- Carries two exhaust pipes beside a helicopter's tail boom.
- Datum: the boom's axis. The boom is a 25 mm tube with a thin wall, and must not be drilled here.
- A round stay, 10 mm across, reaches out to the left towards the pipes. Its end face is 14 mm left of the datum and its axis 33.9 mm below. It has an M5 thread in that end.
- A 4 mm control rod slides along under the boom, 3.4 mm right of the datum and 31.6 mm below. Nothing may touch it, screw heads included.
- Load: 20 N down in a hard landing, acting 88 mm left of the datum. A rubber mount further out takes up heat growth.
- 60 a year.

The boom can't be drilled, so the hanger grips it: a 25 mm bore, slit 2 mm wide at the bottom, with an M3 screw across the jaws.

The control rod shapes the rest. The jaws end 21.5 mm below the axis, 8 mm above the rod. From the left jaw an 8 mm thick leg goes on down, between 6 and 14 mm left of centre, to the stay. The M5 screw comes from the inside, and its 5 mm head still clears the rod by 2.4 mm.

The load bends the leg with 20 × 78 = 1,560 N mm. Across the 5.5 mm hole that makes about 33 MPa, which 6061 takes easily.

The outline is flat and 10 mm thick, so it is milled from a block and slit, then drilled and tapped in a jig. It is anodised black.

The model, in build123d:

```python
"""Pipe hanger."""

import math
from collections import namedtuple
from build123d import *

X = Vector(1, 0, 0)
Z = Vector(0, 0, 1)
PITCH_OF = {2: 0.4, 2.5: 0.45, 3: 0.5, 4: 0.7, 5: 0.8, 6: 1, 8: 1.25, 10: 1.5}  # ISO 261 coarse
CLEAR = {3: 3.4, 4: 4.5, 5: 5.5}  # ISO 273 medium
SUNK_HEAD = 6.7  # ISO 10642 M3
LEAD_IN = 0.3
TAP_DEPTH = 8
CYLINDER_Z = (438, 496)
PORT_X = 20
BOOM_Z = 642
BOOM_D = 25
CLAMP_T = 10
SLIT = 2
BOOM_PINCH = 17.5
PIPE_RISE = 7
BAND_EYE = 35
HANGER_X = -606
HANGER_LEG = (6, 14)
BAND_RUN = (PORT_X - HANGER_X + BAND_EYE * math.sin(math.radians(PIPE_RISE))) / math.cos(math.radians(PIPE_RISE))
STAY_Z = CYLINDER_Z[1] + BAND_RUN * math.sin(math.radians(PIPE_RISE)) + BAND_EYE * math.cos(math.radians(PIPE_RISE))
Drilled = namedtuple("Drilled", "kind d at along depth through")


def tapped(d, at, along, depth=TAP_DEPTH, through=False):
    return Drilled("tap", d, Vector(at), Vector(along), depth, through)


def plain(d, at, along, depth, through=True):
    return Drilled("drill", d, Vector(at), Vector(along), depth, through)


def place(at, z=Z, x=None):
    return Plane(Vector(at), x_dir=x, z_dir=Vector(z)).location


def half_section(*corners, edge=LEAD_IN, sharp=0):
    """The section of a turned part from (diameter, z) corners, with its square outside corners broken, but for those on the diameter that stays sharp."""
    points = [Vector(d / 2, 0, z) for d, z in corners]
    ring = list(zip(points[-1:] + points, points, points[1:] + points[:1]))
    sense, outline = sum(p.cross(q).Y for _, p, q in ring), []
    for before, p, after in ring:
        a, b = (p - before).normalized(), (after - p).normalized()
        broken = edge and 2 * p.X not in (0, sharp) and abs(a.dot(b)) < 0.01 and a.cross(b).Y * sense > 0 and min((p - before).length, (after - p).length) > 2.9 * edge
        outline += [p - a * edge, p + b * edge] if broken else [p]
    return Face(Wire.make_polygon(outline))


def drill(holes):
    """Cuts a list of holes into the part in hand. Blind ones end in the drill's point."""
    cutters = []
    for kind, d, at, along, depth, through in holes:
        core = d - PITCH_OF[d] if kind == "tap" else d
        deep = depth + (3 * PITCH_OF[d] if kind == "tap" else 1 if kind == "ream" else 0)
        sink = {"seat": LEAD_IN, "sunk": (SUNK_HEAD - d) / 2}.get(kind)
        mouth = [(0, -0.5), (d + 2 * sink, -0.5), (d + 2 * sink, 0), (d, sink)] if sink else [(0, -0.05), (d, -0.05)]
        end = [(0, depth)] if through or kind == "seat" else [(core, depth)] * (core < d) + [(core, deep), (0, deep + 0.18 * core)]
        cutters.append(place(at, along) * Solid.revolve(half_section(*mouth, *[(d, depth)] * (end[0][0] != d), *end, edge=0), 360, Axis.Z))
    add(cutters, mode=Mode.SUBTRACT)


def inside_corners(outline):
    """The re-entrant corners of a sketch, where a cutter leaves its radius."""
    face = outline.sketch_local.face()
    around = lambda v: sum(face.is_inside(Vector(v) + (X * 0.05).rotate(Axis.Z, 7 + 15 * k)) for k in range(24))
    return [v for v in outline.vertices() if around(v) > 13]


BOOM_LUG = 7
HANGER_HOLES = [plain(CLEAR[3], (-BOOM_LUG, -BOOM_PINCH, CLAMP_T / 2), X, BOOM_LUG), tapped(3, (HANGER_LEG[1], -BOOM_PINCH, CLAMP_T / 2), -X, HANGER_LEG[1], True),
                plain(CLEAR[5], (HANGER_LEG[1], STAY_Z - BOOM_Z, CLAMP_T / 2), -X, HANGER_LEG[1] - HANGER_LEG[0])]

jaw, foot = -BOOM_PINCH - 4, STAY_Z - BOOM_Z - 6
with BuildPart() as hanger:  # x is across the boom, to the left
    with BuildSketch() as outline:
        Circle(BOOM_D / 2 + 2.5)
        Polygon((-BOOM_LUG, 0), (-BOOM_LUG, jaw), (HANGER_LEG[0], jaw), (HANGER_LEG[0], foot), (HANGER_LEG[1], foot), (HANGER_LEG[1], 0), align=None)
        fillet(inside_corners(outline), 2.2)
        Circle(BOOM_D / 2, mode=Mode.SUBTRACT)
        Rectangle(SLIT, BOOM_D, align=(Align.CENTER, Align.MAX), mode=Mode.SUBTRACT)
    extrude(amount=CLAMP_T)
    drill(HANGER_HOLES)

result = hanger.part
```
